Background: a gearmotor with a crank pushes a vertical towing pin down against a spring. One part has to hold the motor and the spring's foot in line with the pin. Datum: the pin's axis, at the height of the spring's lower end; x points to the motor.

- It hangs from a steel block whose side face is at x = 49, with two M6 threads at y = ±12, 172 up.
- Motor outside, shaft along x, 117 up, 12 mm thick. Four M4 threads at y = ±20, 18 above and 38 below the shaft. Motor face at x = 52 to 55.
- The crank turns between x = 36 and 48, sweeping a radius of 36.
- The spring is 34 mm across and presses down with up to 180 N. A post with an M6 thread in its foot centres it.
- The crank pushes with up to 1200 N at x = 31: the motor's peak of 18 N m on a lever of 15 mm, if the pin jams in the cart just as the crank meets it or just before it comes free.
- A wall stands at y = 39; a floor lies 16 below; a bridge is 190 up.
- 240 a year.

Two faces at a right angle do the whole job: an upright one for the motor and a level one under the spring. That is an L of 4 mm S235, laser-cut and bent once, then zinced.

It is 70 mm wide, which leaves 4 mm to the wall. The upright leg lies against the block's side at x = 49 and puts the motor's face at 53. The crank's back passes only 1 mm from it, so the four M4 screws go in from the crank's side and are countersunk flush. An 18 mm hole clears the shaft.

The crank's push acts 20 mm from the leg's middle: 1200 × 20 = 24 N m. Above the motor, the weakest section crosses two screw holes, where 57 mm remain. It sees at most 158 MPa, since the spring's push bends the leg the other way. That is below the steel's yield of 235.

The level leg runs 25 mm past the pin's axis, so it carries the spring's full ring. One hole in it takes the post's screw from below.

The part in CadQuery (millimetres):

```python
"""Motor bracket."""

import cadquery as cq

STROKE = 45
COLLAR_L = 98
COLLAR_W = 70
FRAME_T, FRAME_TOP, FRAME_FLOOR, FRAME_SCREW_Y, FRAME_SCREW_Z = 4, 272, 86, 12, 258
WING_Z = 212
FOLLOWER_D = 22
FOLLOWER_LIFT = 5
THROW = (STROKE + FOLLOWER_LIFT) / 2
CRANK_Z = WING_Z + FOLLOWER_LIFT + FOLLOWER_D / 2 - THROW
GEARMOTOR_HOLES = [(u, v) for u in (18, -38) for v in (-20, 20)]
GEARMOTOR_SHAFT = 12
CLEAR = {3: 3.4, 4: 4.5, 5: 5.5, 6: 6.6, 8: 9, 10: 11, 12: 13.5}

INNER_X = COLLAR_L / 2
OUTER_X = INNER_X + FRAME_T
HEIGHT = FRAME_TOP - FRAME_FLOOR

GEARMOTOR = cq.Plane(origin=(INNER_X, 0, CRANK_Z - FRAME_FLOOR), xDir=(0, 0, 1), normal=(-1, 0, 0))
FRAME_SCREWS = cq.Plane(origin=(OUTER_X, 0, FRAME_SCREW_Z - FRAME_FLOOR), xDir=(0, 1, 0), normal=(1, 0, 0))

bracket = (
    cq.Workplane("XZ")
    .polyline([
        (-25, -FRAME_T),
        (OUTER_X, -FRAME_T),
        (OUTER_X, HEIGHT),
        (INNER_X, HEIGHT),
        (INNER_X, 0),
        (-25, 0),
    ])
    .close()
    .extrude(COLLAR_W / 2, both=True)
)
bracket = bracket.edges(">X and <Z").fillet(2 * FRAME_T)
bracket = bracket.edges(cq.selectors.NearestToPointSelector((INNER_X, 0, 0))).fillet(FRAME_T)

bracket = (
    bracket
    .copyWorkplane(cq.Workplane("XY"))
    .pushPoints([(0, 0)])
    .hole(CLEAR[6])
    .copyWorkplane(cq.Workplane(FRAME_SCREWS))
    .pushPoints([(-FRAME_SCREW_Y, 0), (FRAME_SCREW_Y, 0)])
    .hole(CLEAR[6])
    .copyWorkplane(cq.Workplane(GEARMOTOR))
    .pushPoints([(0, 0)])
    .hole(GEARMOTOR_SHAFT + 6)
    .copyWorkplane(cq.Workplane(GEARMOTOR))
    .pushPoints(GEARMOTOR_HOLES)
    .cskHole(CLEAR[4], 2 * 1.12 * 4, 90)
)

result = bracket
```
